We need cleats that let a test rover's metal wheels grip sand and rock edges. Twelve go round each of six wheels, so two rovers a year take 144.

The tread is a thin steel band, 285 mm in outside diameter and 120 mm wide. At each cleat's place it has three 3.1 mm holes in a line across the wheel: one in the middle and one 45 mm to each side. Rivets or M3 screws come from outside, with heads up to 6 mm across and 1.7 mm high.

The whole wheel may measure at most 310 mm over its cleats: when a front and a centre leg swing fully toward each other, their wheels' axes come within 312 mm. At worst a wedged wheel pulls with 468 N at the ground, and one cleat may have to take all of it. Cleats scrape over stones in dry sand and will be replaced when bent.

A cleat that wears and bends should be cheap and quick to change, so it is a channel of 1 mm 304 sheet, laser-cut and folded twice. No tool is needed beyond a press brake.

The base is 14 mm wide and lies on the tread along its full 120 mm. Over that width the tread curves away by only 0.17 mm, so the base can stay flat. Both edges turn outward as blades and stand 7 mm above the tread, which makes the wheel 299 mm across, inside 310.

If one blade takes the whole 468 N at its tip, evenly along its length, it bends over 6 mm: 468 x 6 / (120 x 1² / 6) = 140 MPa, under the yield of about 205. On a single sharp stone it can still bend locally.

Between the blades are 12 mm, so the 6 mm heads sit sheltered below the tips. Three 3.1 mm holes match the tread.

The model, in CadQuery:

```python
"""Grouser."""

import cadquery as cq


WHEEL_W = 120
GROUSER_W, GROUSER_H, GROUSER_T = 14, 7, 1
DISC_T = 2
SPRING_W = 28
SIDE_GAP = 7.5
ROW_Z = SPRING_W + 2 * SIDE_GAP + DISC_T
RIVET_HOLE = 3.1
ROWS = [-ROW_Z, 0, ROW_Z]  # a hole's place across the wheel


t = GROUSER_T
channel = (
    cq.Workplane("XY", origin=(0, 0, t))
    .box(WHEEL_W, GROUSER_W - 2 * t, GROUSER_H - t, centered=(True, True, False))
    .edges("|X and <Z")
    .fillet(t)
)
grouser = (
    cq.Workplane("XY")
    .box(WHEEL_W, GROUSER_W, GROUSER_H, centered=(True, True, False))
    .edges("|X and <Z")
    .fillet(2 * t)
    .cut(channel)
)
rivet_holes = (
    cq.Workplane("XY")
    .pushPoints([(z, 0) for z in ROWS])
    .circle(RIVET_HOLE / 2)
    .extrude(t)
)

result = grouser.cut(rivet_holes)
```
